Design the fixed half of a cabinet door hinge, two per cabinet and 3,000 a year. From the pin axis, the steel frame it is welded to is a flat face 15.8 mm inboard, running from 10.8 mm behind the axis to about level with it; just in front of that a drip lip flares outboard. The pin is a 5 mm rivet with 52 mm between its heads, and the door's half, 29 mm wide, turns in the middle of it. The 2.3 kg door puts up to 23 N down and 15 N sideways on one hinge. This part also stops the door at 120 degrees: the shut door's skirt edge lies 6.8 mm outboard and 6.5 mm behind the axis, and its free edge is 392 mm away.

One strip of 1.9 mm DC01 makes the whole part: it is curled into a 5.2 mm eye, runs inboard behind the drip lip, and turns back into a foot about 10 mm deep that is welded to the frame. A 30 mm notch in the middle takes the door's half with 0.5 mm on each side and leaves two knuckles of 11 mm.

The arm leans 12 degrees. With that angle the door's skirt lies against it at 120 degrees, but the leaf can't be the only stop.

The stop is the weak point. A push of 16 N at the free edge becomes 16 x 392 / 8.25 = 760 N at the two leaves. At the notch that is 380 x 6.5 / (22 x 1.9² / 6) = 187 MPa, close to yield. A hand easily pushes with 50 N, which makes about 580 MPa and bends the leaves, so this part alone doesn't hold the door at 120 degrees. A door stay is therefore asked of the designers of the frame and the door: a polyester strap, 12 mm wide, from the flat front of the frame's bottom edge to the inside of the door, with both fixings at one height and 150 mm from the pin axis, and 262 mm of strap between them. Seen from the axis, the fixings are already 7 degrees apart when the door is shut, so the strap draws tight at 114 degrees, before the skirt meets the arm, and a push of 50 N then pulls it with 50 x 392 / 73 = 268 N. The door then opens 6 degrees less than the brief's 120, which leaves room for stretch: 2% longer, the strap still stops it at 119 degrees. With the door shut, the fixings face each other across 19 mm, so each may stand 8 mm high at most. The strap lies flat on the sheet under each head: held 8 mm off the sheet at both ends, it would draw tight only at about 120 degrees, too late to spare the leaf. The slack is tucked toward the hinge, into the 16 mm between the drip lip and the door's skirt. The leaf keeps its shape, and without the strap a hand still bends it. The blank is laser cut, and the edges are tumbled before welding.

The part in build123d (millimetres):

```python
"""Hinge leaf."""

from itertools import pairwise
from math import asin, atan2, cos, degrees, hypot, radians, sin, tan
from build123d import *

THIN = 1.21
THICK = 1.9
BEND = 1.2
WIDTH = 400
DEPTH = 200
BODY_DEPTH = 179.5
DOOR_DEPTH = 15
FRAME = 25
HINGE_X = 192
HINGE_Z = 191.5
HINGE_LENGTH, KNUCKLE, HINGE_BORE, DOOR_SWING = 52, 11, 5.2, 120
CUT = Mode.SUBTRACT


def prism(sketch, z0, z1, plane=Plane.XY, **options):
    extrude(plane.offset(z0) * sketch, amount=z1 - z0, dir=plane.z_dir, **options)


def polar(r, angle):
    return r * cos(radians(angle)), r * sin(radians(angle))


def folded(path, gauge, radius):
    """The section of a sheet that is bent along this centre line."""
    points = [Vector(p) for p in path]
    ways = [(b - a).normalized() for a, b in pairwise(points)]
    lefts = [Vector(-w.Y, w.X) for w in (ways[0], *ways, ways[-1])]
    mitres = [(a + b) * (gauge / 2 / (1 + a.dot(b))) for a, b in pairwise(lefts)]
    with BuildSketch() as section:
        Polygon(*[p - m for p, m in zip(points, mitres)], *[p + m for p, m in zip(points, mitres)][::-1], align=None)
        for corner, mitre, (a, b) in zip(points[1:], mitres[1:], pairwise(ways)):
            inward = mitre if a.cross(b).Z > 0 else -mitre
            fillet(section.vertices().sort_by_distance(corner + inward)[0], radius)
            fillet(section.vertices().sort_by_distance(corner - inward)[0], radius + gauge)
    return section.sketch


inner = HINGE_BORE / 2
middle, foot = inner + THICK / 2, WIDTH / 2 - FRAME + THIN + THICK / 2 - HINGE_X
edge = (WIDTH / 2 - THIN - HINGE_X, HINGE_Z - DEPTH + DOOR_DEPTH)
tilt = DOOR_SWING - 180 + degrees(atan2(*edge[::-1]) + asin((inner + THICK) / hypot(*edge)))  # the open door's edge meets the leaf, unless the strap stops it first
start = polar(middle, -90 - tilt)
knee = start[1] + (start[0] - foot) * tan(radians(tilt))
with BuildSketch() as notch:
    Rectangle(13, 13)
with BuildPart() as leaf:
    with BuildSketch(Plane.XZ):
        Circle(inner + THICK)
        Circle(inner, mode=CUT)
        Rectangle(10, 10, rotation=-tilt, align=Align.MAX, mode=CUT)
        add(folded([start, (foot, knee), (foot, BODY_DEPTH + 1.5 - HINGE_Z)], THICK, BEND))  # foot
    extrude(amount=HINGE_LENGTH / 2, both=True)
    prism(Rot(0, 0, -tilt) * notch.sketch, KNUCKLE - HINGE_LENGTH / 2, HINGE_LENGTH / 2 - KNUCKLE, Plane.XZ, mode=CUT)

result = leaf.part
```
